Between the tilt motor's pinion and the reducer's input wheel in a robot's wrist there is a gap to bridge. Design the gear that does it.

Pinion and wheel have 46 and 80 teeth, module 2, 20°, no profile shift, both 12 mm wide. Their axes are 266 mm apart, and the gear's fixed pin lies on the line between them, 150 mm from the wheel's. On the pin is a needle bearing whose outer ring is 47 mm across and 12 wide; thrust collars stand 2 mm proud of it on both sides.

The teeth carry up to 950 N, both ways, at up to 940 rpm, in grease. A 41:1 reducer follows, so a little play does no harm. Teeth can't be ground here. 200 a year.

The distances leave one answer: 150 mm from the 80-tooth wheel asks for 70 teeth, and 70 + 46 gives the remaining 116 mm.

Each tooth is pushed on one flank by the pinion and pushes the wheel with the other, so it bends both ways every turn. The load is light: against the pinion, 950 N on 12 mm of width gives about 565 MPa on the flanks. I still take 16MnCr5, case-hardened, since the gear turns fast in grease that is seldom changed, and a hard surface wears slowly.

The teeth are hobbed and cut 0.1 mm thin, which makes room for what the quench does to them. The reducer divides that play by 41.

The body is a plain disc, 144 mm across and 12 wide, so the collars stay clear on both sides. Its bore is ground 0.015 mm under the bearing's 47 and pressed on; the bearing carries both tooth loads, 1.9 kN.

The part in CadQuery (millimetres):

```python
"""Idler."""

import math
import cadquery as cq

LEAD = 0.8
RING_FIT = 0.015
NEEDLE_OUTSIDE = 47
MODULE, TEETH, WIDTH = 2, 70, 12
PLAY = 0.05  # how much the teeth are thinned, in modules
TIP = MODULE * (TEETH + 2)


def polar(radius, angle):
    return (radius * math.cos(math.radians(angle)), radius * math.sin(math.radians(angle)))


def cut_teeth(body):
    """Involute teeth of 20 degrees, the first on the x axis."""
    pressure, pitch = math.radians(20), MODULE * TEETH / 2
    base, root, crown = pitch * math.cos(pressure), pitch - 1.25 * MODULE, TIP / 2 + 0.1
    involute = lambda angle: math.tan(angle) - angle
    tooth = (math.pi / 2 - PLAY) / TEETH + involute(pressure)
    flank = lambda r, side: polar(r, side * math.degrees(math.pi / TEETH - tooth + involute(math.acos(min(base / r, 1)))))
    corner, reach = MODULE * (math.pi / 4 - 1.25 * math.tan(pressure) + PLAY / 2), (pitch - root) / math.tan(pressure)
    hobbed = lambda t, side: polar(math.hypot(root, t), side * math.degrees(math.atan2(t, root) + (corner * (0.7 + 0.3 * t / reach) - t) / pitch))  # the fillet that the hob's corner leaves
    foot = math.hypot(root, reach)

    def edge(side):
        """Points up one side of the gap, from the root to the crown."""
        return [hobbed(reach * share, side) for share in (0, 0.25, 0.5, 0.75, 1)] + [
            flank(foot + (crown - foot) * share, side) for share in (0.15, 0.4, 0.7, 1)
        ]

    space = (
        cq.Workplane("XY")
        .spline(edge(-1)[::-1])
        .lineTo(*hobbed(0, 1))
        .spline(edge(1))
        .lineTo(crown + MODULE, 0)
        .close()
        .extrude(WIDTH)
        .val()
    )
    spaces = (
        cq.Workplane("XY")
        .polarArray(0, 180 / TEETH, 360, TEETH)
        .eachpoint(lambda loc: space.moved(loc))
    )
    return body.cut(spaces)


idler = (
    cq.Workplane("XY")
    .circle(TIP / 2)
    .circle((NEEDLE_OUTSIDE - RING_FIT) / 2)
    .extrude(WIDTH)
    .edges("%CIRCLE")
    .chamfer(LEAD)
)

result = cut_teeth(idler)
```
